This pin carries a swinging suspension arm on a guided vehicle. It stays still in a forked seat while the arm rocks ±2.7° on it, all day, on dusty floors.

Positions along the pin, from the outer face of the first lug:
- First lug 0 to 20.25 mm, second lug 75.75 to 96 mm, both bored 20 mm in line.
- Between them, two oiled bronze bushes in the arm, at 20.5 to 40.5 mm and 55.5 to 75.5 mm. Their 20 mm bore closes by about 0.035 mm when they are pressed in.
- An M6 tapped hole enters the second lug from above at 86 mm, for securing the pin.
- The pin goes in from the first lug's side and must come out again for service.
- Load: 1,100 N across the pin, with a 75 N m moment that tilts the arm on it.

180 a year.

Wear decides the surface and the moment decides the load. The harder-pressed bush sees 550 + 75,000/35 = 2,690 N, or 6.7 N/mm² over 20 x 20 mm. Bending in the pin is about 40 MPa, so strength isn't critical.

The pin is turned from C45, induction hardened and ground, to give the bronze a hard, smooth partner. The shank is 19.93 mm, which leaves about 0.035 mm of play once the bushes have closed.

A head, 26 mm across and 4 mm thick, stops against the first lug, and the 96 mm shank ends flush with the second. A relief beside the head lets the grinding wheel run out. It is a square groove, 2 mm wide from the head's face and 19.4 mm in diameter. With a round floor, a groove of this width and depth would be only 1.36 mm wide at the ground surface, and would leave a ring 0.32 mm wide against the head, where the wheel can't finish it.

At 86 mm there is a groove, 8 mm wide and 17 mm in diameter, for the point of an M6 set screw. Any burr that the screw raises stays below the ground surface, so the pin still draws out through the bushes.

The model, in build123d:

```python
"""Pivot pin."""

from build123d import *

SEAT_W = 96
SEAT_SCREWS = (50, 76)
PIN_D, PIN_PLAY, PIN_HEAD_D, PIN_HEAD_H, PIN_NECK_D, PIN_NECK_W = 20, 0.07, 26, 4, 17, 8  # the bushes take up half of the play as they are pressed in
SET_SCREW_Y = DOWEL_Y = SEAT_SCREWS[1] / 2
RELIEF_W = 2
RELIEF_DEPTH = 0.3
LEAD_IN = 0.5
UP = (Align.CENTER, Align.CENTER, Align.MIN)
DOWN = (Align.CENTER, Align.CENTER, Align.MAX)
CUT = Mode.SUBTRACT

with BuildPart() as pin:
    Cylinder(PIN_HEAD_D / 2, PIN_HEAD_H, align=DOWN)
    Cylinder((PIN_D - PIN_PLAY) / 2, SEAT_W, align=UP)
    chamfer(pin.edges().sort_by(Axis.Z)[-1], 1)
    chamfer(pin.edges().sort_by(Axis.Z)[0], LEAD_IN)
    with BuildSketch(Plane.XZ):
        half = [(PIN_NECK_D / 2, PIN_NECK_W / 2), (PIN_D / 2 - LEAD_IN, PIN_NECK_W / 2), (PIN_D / 2, PIN_NECK_W / 2 + LEAD_IN)]
        with Locations((0, SEAT_W / 2 + SET_SCREW_Y)):
            Polygon(*half, *[(r, -z) for r, z in half[::-1]], align=None)
        with Locations((PIN_D / 2 - RELIEF_DEPTH, 0)):
            Rectangle(PIN_D, RELIEF_W, align=(Align.MIN, Align.MIN))  # square, so that the wheel finishes the shank up to it
    revolve(axis=Axis.Z, mode=CUT)

result = pin.part
```
